To connect the hose, the user of a vacuum pump lays this part on the inlet flange, sets the hose adapter on top and closes a clamp round both. The part lines up the two flanges and carries their O-ring.

Measured from the pipe axis and the plane midway between the flanges:

- Both flanges are ISO 2861 KF25, 40 mm across, each with a recess 26.2 mm in diameter and 2.5 mm deep. Their bores are 20 and 10 mm.
- The O-ring is 28 × 5 mm and lies on the mid-plane. It must be squeezed by 20 to 28%, however hard the clamp is tightened, and stay on the part during handling.
- Under vacuum, air presses the flanges together with up to π/4 × 38² × 0.1 = 113 N, and pushes the O-ring inward.
- It meets air, oxygen, argon and water vapour, without grease.
- Yearly need: 4,000.

The squeeze must not depend on the user's hand, so metal has to stop the flanges. A web 3.9 mm wide stands between their faces and presses the 5 mm O-ring by 1.1 mm, or 22%.

A lip on each side of the web centres the flanges. It is 26 mm across, with 0.2 mm of play in the recess. The ring is 8 mm long, so each lip reaches 2.05 mm into a recess of 2.5 mm and the web always seats first.

The O-ring lies in a round seat 28 mm across at its bottom, which backs it against the air pressure. The rim beside it is 29 mm, so the O-ring has to stretch to come off. The bore of 24 mm is wider than either flange's, and does not narrow the pipe.

Stainless steel 304 suits oxygen and damp gas. Every surface is round about one axis, so the ring is turned from tube, and a round tool sinks the seat.

The model, in CadQuery:

```python
"""Centring ring."""

import cadquery as cq


def ring(d, bore, h):
    return cq.Workplane("XY").circle(d / 2).circle(bore / 2).extrude(h)


def o_ring(bore, cord):
    return (
        cq.Workplane("XZ")
        .moveTo((bore + cord) / 2, 0)
        .circle(cord / 2)
        .revolve(360, (0, 0, 0), (0, 1, 0))
    )


# KF25: lips of 26, web of 3.9
result = (
    ring(26, 24, 8).translate((0, 0, -4))
    .union(ring(29, 24, 3.9).translate((0, 0, -1.95)))
    .cut(o_ring(28, 5))
)
```
